Please design the propeller that turns clockwise, seen from above, on a 45 g toy quadcopter. It sits on a bare motor shaft, 0.8 mm in diameter, that stands 5.6 mm out of the top of the motor's cup. It runs in a duct 44 mm across at its narrowest.

At full throttle it should lift 20 g at 34,000 rpm for no more than 0.85 mN·m. Allow for 50,000 rpm on a fresh cell. It will strike curtains, walls and fingers, and has to stay on the shaft when it does, yet a parent should be able to pull it off and push on a spare. Our presses do not fill sections thinner than 0.6 mm, apart from tapered edges. 400,000 a year.

Repeated strikes call for a tough plastic, so this is moulded nylon, PA6, with two blades. They are 40 mm across and leave about 2 mm to the duct.

The blade angle falls from 32° at the root to 13° at the tip, since the tip moves faster. The chord is widest, 7.2 mm, at about half the radius. Thickness runs from 1 mm at the root down to 0.6 mm, the least that fills here, with edges of 0.2 mm. At 50,000 rpm the tips move at 104 m/s; ½ x 1,130 x 104² is about 6 MPa of pull, which is little for nylon.

The hub is a 6.4 mm ball on a 5 mm neck that ends 0.5 mm above the cup. Its bore is 0.75 mm on the 0.8 mm shaft and 5.1 mm deep. Held to ±0.03 mm, it always grips. The lift itself is still to be measured.

The part in FreeCAD (millimetres):

```python
"""Propeller A, about the middle of its ball, which lies 3.8 mm above the top of the motor's cup.

CUP_SEAT (the motor's upper face) and HUB_ABOVE_CUP (the ball's middle) are heights above the cup's lower end; SHAFT_OUT counts from CUP_SEAT.
"""

import math
import FreeCAD as App
import Part
from FreeCAD import Vector

DRAFT = 1
LEAD_IN = 0.3
CUP_SEAT = 18.2
SHAFT_OUT = 7
HUB_D, NECK_D, NECK_L = 6.4, 5, 3.3
HUB_ABOVE_CUP = 23.4
PROP_BORE = 0.75
BLADE_ROWS = [  # radius, leading edge, trailing edge, blade angle, thickness; 0.6 nylon is the least that fills
    (2, 0.9, -1.6, 32, 1), (4, 1.5, -2.9, 31, 0.85), (6.5, 1.9, -4, 28, 0.7), (9.5, 2.2, -4.4, 24, 0.65),
    (13, 2.4, -3.8, 19, 0.6), (16.5, 2.4, -2.4, 15.5, 0.6), (19.8, 2.1, -0.7, 13, 0.6)]
BLADE_CAMBER, BLADE_EDGE = 0.05, 0.2
AEROFOIL = [(0, 0), (0.1, 0.55), (0.25, 0.92), (0.55, 1), (0.8, 0.97), (0.93, 0.7), (1, 0)]  # from the trailing edge: share of the chord, fullness


def lean(height, angle=DRAFT):
    return height * math.tan(math.radians(angle))


def pin(d, z0, z1, draft=DRAFT):
    """A round boss or core pin of that diameter at z0 which narrows toward z1."""
    return Part.makeCone(d / 2, d / 2 - lean(z1 - z0, draft), z1 - z0, Vector(0, 0, z0))


def spline(points):
    curve = Part.BSplineCurve()
    curve.interpolate(points)
    return curve.toShape()


def blade_line(row):
    """The mean line of a blade's section, from trailing to leading edge: y, z and the depth of the blade there."""
    _, lead, trail, angle, thick = row
    line = []
    for share, fullness in AEROFOIL:
        y = trail + share * (lead - trail)
        camber, depth = 4 * BLADE_CAMBER * (lead - trail) * share * (1 - share), BLADE_EDGE + fullness * (thick - BLADE_EDGE)
        slant = math.cos(math.radians(angle))
        line.append((y, lean(y, angle) + camber / slant, depth / slant))
    return line


hand = -1

sections = []
for row in BLADE_ROWS:
    upper, lower = ([Vector(row[0], hand * y, z + side * depth / 2) for y, z, depth in blade_line(row)] for side in (1, -1))
    sections.append(Part.Wire([
        spline(upper),
        Part.LineSegment(upper[-1], lower[-1]).toShape(),
        spline(lower[::-1]),
        Part.LineSegment(lower[0], upper[0]).toShape()]))
blade = Part.makeLoft(sections, True, False, False, 8)

# the seams of the ball and neck are turned away from the blades
axis = Vector(0, 0, 1)
ball = Part.makeSphere(HUB_D / 2).rotated(Vector(), axis, 90)
neck = pin(NECK_D, -NECK_L, 0, -DRAFT).rotated(Vector(), axis, 90)
prop = ball.multiFuse([neck, blade, blade.rotated(Vector(), axis, 180)]).removeSplitter()

r, end = PROP_BORE / 2, CUP_SEAT + SHAFT_OUT - HUB_ABOVE_CUP
bore = Part.makeCone(r + LEAD_IN, r, LEAD_IN, Vector(0, 0, -NECK_L))
bore = bore.fuse(Part.makeCylinder(r, end - (LEAD_IN - NECK_L), Vector(0, 0, LEAD_IN - NECK_L)))

result = prop.cut(bore)
Part.show(result)
```
